A rock drill holds its bit by a small swinging catch; this is the catch. It sits on a 6 mm gearmotor shaft with a flat 2.5 mm from its centre, parallel to the bit and 27 mm from the bit's axis.

Measured along the axis from a fixed spacer's face, a hardened ring, 13 to 26 mm across and centred on the bit, lies 5.8 mm ahead. The bit has a neck 8.4 mm across, from −4 to 6 mm, behind which it is 12.6 mm across. The bit may slide 4 mm forward and is then caught. Idle hammer blows may reach an estimated 7 kN, none of which may load the gearmotor.

A 30° swing must free the bit. The housing wall is 34 mm from the bit's axis. Rock powder gets in. Two a year.

The blow has to go straight through the catch into the ring. So the catch is a flat arm 5.7 mm thick that floats along the shaft's flat. It has 0.1 mm of play in the 5.8 mm gap, and the ring takes the force before the shaft does.

The arm reaches 22.5 mm and stops 0.3 mm short of the neck, so it overlaps the bit's shoulder by 1.8 mm. The ring supports it just outside that contact, so the 8 mm wide arm works mainly in shear: 7,000 / (8 × 5.7) = 154 MPa. The contact itself is only about 10 mm², some 700 MPa, so the piece is hardened 42CrMo4.

Swung 30°, the arm's side is 9.5 mm from the bit's axis and clears its 6.3 mm radius. The 12 mm hub leaves 1 mm to the housing wall. At two a year it is milled, and the flatted bore is broached before hardening.

The part in FreeCAD (millimetres):

```python
"""Chuck pawl."""

import math
import FreeCAD as App
import Part
from FreeCAD import Vector

BOND = 0.04
PAWL_AT = (-27, 0)
PAWL_Z = (168, 173.7)
FLUTE_CORE = 4.3
PAWL_HUB = 6


def blended(hub, reach, half, radius, z):
    """The outline with its inside corners rounded for the cutter."""
    centre = Vector(math.sqrt((hub + radius) ** 2 - (half + radius) ** 2), half + radius, z)
    to_hub = Vector(-centre.x, -centre.y, 0).normalize()
    to_middle = (to_hub + Vector(0, -1, 0)).normalize()

    on_hub = centre + to_hub * radius
    middle = centre + to_middle * radius
    on_arm = Vector(centre.x, half, z)
    tip = Vector(math.sqrt(reach ** 2 - half ** 2), half, z)

    def below(p):
        return Vector(p.x, -p.y, p.z)

    curves = [
        Part.Arc(on_hub, Vector(-hub, 0, z), below(on_hub)),
        Part.Arc(below(on_hub), below(middle), below(on_arm)),
        Part.LineSegment(below(on_arm), below(tip)),
        Part.Arc(below(tip), Vector(reach, 0, z), tip),
        Part.LineSegment(tip, on_arm),
        Part.Arc(on_arm, middle, on_hub),
    ]
    return Part.Face(Part.Wire([c.toShape() for c in curves]))


def make_chuck_pawl():
    """Lies in the bit's neck. It floats on its shaft's flat between spacer and hardened ring, so that no pull or blow reaches the gearmotor. Swung aside, it lets a stuck or worn bit go and a spare in.
    Drawn shut, about the shaft's axis, with x toward the bit; the spacer's face is at z = 168."""
    reach = -PAWL_AT[0] - FLUTE_CORE - 0.2
    pawl = blended(PAWL_HUB, reach, 4, 3.5, PAWL_Z[0]).extrude(Vector(0, 0, PAWL_Z[1] - PAWL_Z[0]))
    return pawl.cut(shaft_bore(3 + BOND, 2.5 + BOND, *PAWL_Z))


def shaft_bore(r, flat, z0, z1):
    shaft = Part.makeCylinder(r, z1 - z0, Vector(0, 0, z0))
    return shaft.common(Part.makeBox(flat + r + 1, 2 * (r + 1), z1 - z0, Vector(-r - 1, -r - 1, z0)))


result = make_chuck_pawl()
Part.show(result)
```
